- Outer skin of a vertical vessel's cooling space. The inner wall is 1,584 across, and the three bars on it that guide the water 1,628; each bar is open over 30°.
- Heights from the lower sealing face, mm; the end flanges' backs lie at 55 and 1,705.
- Tubes that pass tightly through, as diameter: angles; heights. 57: 54, 126, 195, 270, 345°; 415, 590, 800, 1,045, 1,220, 1,440. 57: 230°/570, 230°/1,230, 310°/1,230, 250°/580, 106°/1,400, 262°/1,230. 90: 90, 210, 330°; 870, 1,520. 56: 10, 50, 130, 170, 250, 290°; 870, 1,520. 76.1: 70.5°/580. 159: 180°/400.
- Water: riser of 60.3 at -7.5°/200, outlet of 48.3 at 7.5°/1,585, G1/4 drain at -7.5°/75 and vent at 7.5°/1,685. About 330 l/min, 4.5 bar at most. Other circuits on the riser need a drop of 0.6 bar here.
- Pads outside carry the vessel, about 60 kN.
- Six a year.

The jacket touches only water and air, so 304L does. It is rolled from one plate, 6 thick. At 4.5 bar the hoop stress is 0.45 x 815 / 6 = 61 MPa, and the plate is thick enough to weld pads and brackets to.

Its bore of 1,630, as drawn, stands 1 mm off the guide bars. That gap is 4,700 mm² round a bar, against 9,700 mm² in the bar's opening, so about a third of the water would slip past. The plate must therefore be trimmed by 6 mm in girth and drawn down onto the bars, to a bore of 1,628, before its long seam is welded. The space over the inner wall is 23 deep as drawn, and 22 after that.

The water inlet is also the throttle. A hole of 32 passes 330 l/min with 0.0055 / (0.62 x 0.000804) = 11 m/s in the jet, which costs about 0.6 bar. That drop drives the riser's other circuits without a separate valve. Round the hole a seat of 60.5, 2 deep, locates the riser for welding.

Drain and vent lie 20 from the flanges, near the lowest and highest water. The tubes' holes have 0.2 of play, and are bored through both walls of the welded shell so that each pair lines up. The outlet's hole and the riser's seat have the same play, at 48.5 and 60.5: cut to the pipes' own 48.3 and 60.3, they would not let them in.

The part in build123d (millimetres):

```python
"""Jacket. It goes over the baffles sprung open, is drawn tight on them, and has its long seam welded last."""

import math
from build123d import *

SHELL_H = 1760
BORE_R, WALL, WATER_GAP, JACKET = 780, 12, 23, 6  # the wall bears vacuum and the water's safety valve together, 5.5 bar from outside
JACKET_R = BORE_R + WALL + WATER_GAP + JACKET
FLANGE_T = 55
PORT_PLAY = 0.2
KF_TUBE = 57
EXHAUST = (180, 400)
EXHAUST_D = 159
RELIEF_WAY = (70.5, 700)
ROD_L = 490
FOOT_BRIDGE_T = 30
TOP_BRIDGE_T = 60
ZONE_H = (320, 970)
FEED_H = [h + FOOT_BRIDGE_T + ROD_L + TOP_BRIDGE_T / 2 for h in ZONE_H]
SIGHT_H = (570, 1230)
ELECTRODE_ANGLES, SUPPORT_ANGLES = (90, 210, 330), (10, 50, 130, 170, 250, 290)
SOCKET_D = 56
ELECTRODE_PORT_D = 90
G14 = 13.16
NOZZLE_ANGLES = (345, 54, 126, 195, 270)
NOZZLE_H = (415, 590, 800, 1045, 1220, 1440)
PYROMETER_ANGLE = 230
WINDOW_ANGLE = 310
GAUGE = (250, 580)
PURGE = (106, 1400)
PROBE = (262, SIGHT_H[1])
RELIEF = (RELIEF_WAY[0], 580)
RELIEF_PIPE_D = 76.1
WATER_X = 992
WATER_Y = 130
WATER_D = 60.3
BRANCH_D = 48.3
WATER_ANGLE = math.degrees(math.atan2(WATER_Y, WATER_X))
WATER_IN, WATER_OUT, BLEEDS = (-WATER_ANGLE, 200), (WATER_ANGLE, 1585), ((-WATER_ANGLE, 75), (WATER_ANGLE, SHELL_H - 75))  # inlet, outlet, drain and vent of the jacket
ORIFICE_D, ORIFICE_U = 32, JACKET_R - 2  # its loss of 0.6 bar drives the water through the electrodes
NOZZLES = [(a, h) for a in NOZZLE_ANGLES for h in NOZZLE_H]
ELECTRODES = [(a, h) for h in FEED_H for a in ELECTRODE_ANGLES]
SUPPORTS = [(a, h) for h in FEED_H for a in SUPPORT_ANGLES]
PYROMETERS = [(PYROMETER_ANGLE, h) for h in SIGHT_H]
WINDOWS = [*PYROMETERS, (WINDOW_ANGLE, SIGHT_H[1])]
SHORT_PORTS = [*WINDOWS, GAUGE, PURGE, PROBE]
LOW = (Align.CENTER, Align.CENTER, Align.MIN)


def polar(r, angle, v=0):
    """The point r along the ray at that angle, and v to its left."""
    c, s = math.cos(math.radians(angle)), math.sin(math.radians(angle))
    return r * c - v * s, r * s + v * c


def pin(d, at, along, long):
    """A round boss, or the room of a hole."""
    return Solid.make_cylinder(d / 2, long, Plane(at, z_dir=along))


def stepped(*steps, bores=(), chamfers=()):
    """A turned piece: steps and bores are (diameter, from z, to z), chamfers (diameter, z, size)."""
    with BuildPart() as piece:
        for rounds, mode in ((steps, Mode.ADD), (bores, Mode.SUBTRACT)):
            for d, z0, z1 in rounds:
                with Locations((0, 0, z0)):
                    Cylinder(d / 2, z1 - z0, align=LOW, mode=mode)
        for d, z, size in chamfers:
            chamfer(piece.edges().filter_by(GeomType.CIRCLE).sort_by(lambda rim: rim.distance_to((d / 2, 0, z)))[0], size)
    return piece.part


def pierced(r0, r1, h0, h1, holes):
    """A drum with radial holes, given as (places, diameter)."""
    with BuildPart() as drum:
        add(stepped((2 * r1, h0, h1), bores=[(2 * r0, h0, h1)]))
        add([pin(d, (*polar(r0 - 10, a), h), (*polar(1, a), 0), r1 - r0 + 20) for places, d in holes for a, h in places], mode=Mode.SUBTRACT)
    return drum.part


PORT_TUBES = [(NOZZLES + SHORT_PORTS, KF_TUBE), (ELECTRODES, ELECTRODE_PORT_D), (SUPPORTS, SOCKET_D), ([RELIEF], RELIEF_PIPE_D), ([EXHAUST], EXHAUST_D)]
SHELL_HOLES = [(places, d + PORT_PLAY) for places, d in PORT_TUBES]
JACKET_HOLES = [*SHELL_HOLES, ([WATER_OUT], BRANCH_D + PORT_PLAY)]

angle, h = WATER_IN
with BuildPart() as jacket:
    add(pierced(JACKET_R - JACKET, JACKET_R, FLANGE_T, SHELL_H - FLANGE_T, [*JACKET_HOLES, ([WATER_IN], ORIFICE_D), (BLEEDS, G14)]))
    add(pin(WATER_D + PORT_PLAY, (*polar(ORIFICE_U, angle), h), (*polar(1, angle), 0), JACKET), mode=Mode.SUBTRACT)  # seat of the supply riser

result = jacket.part
```
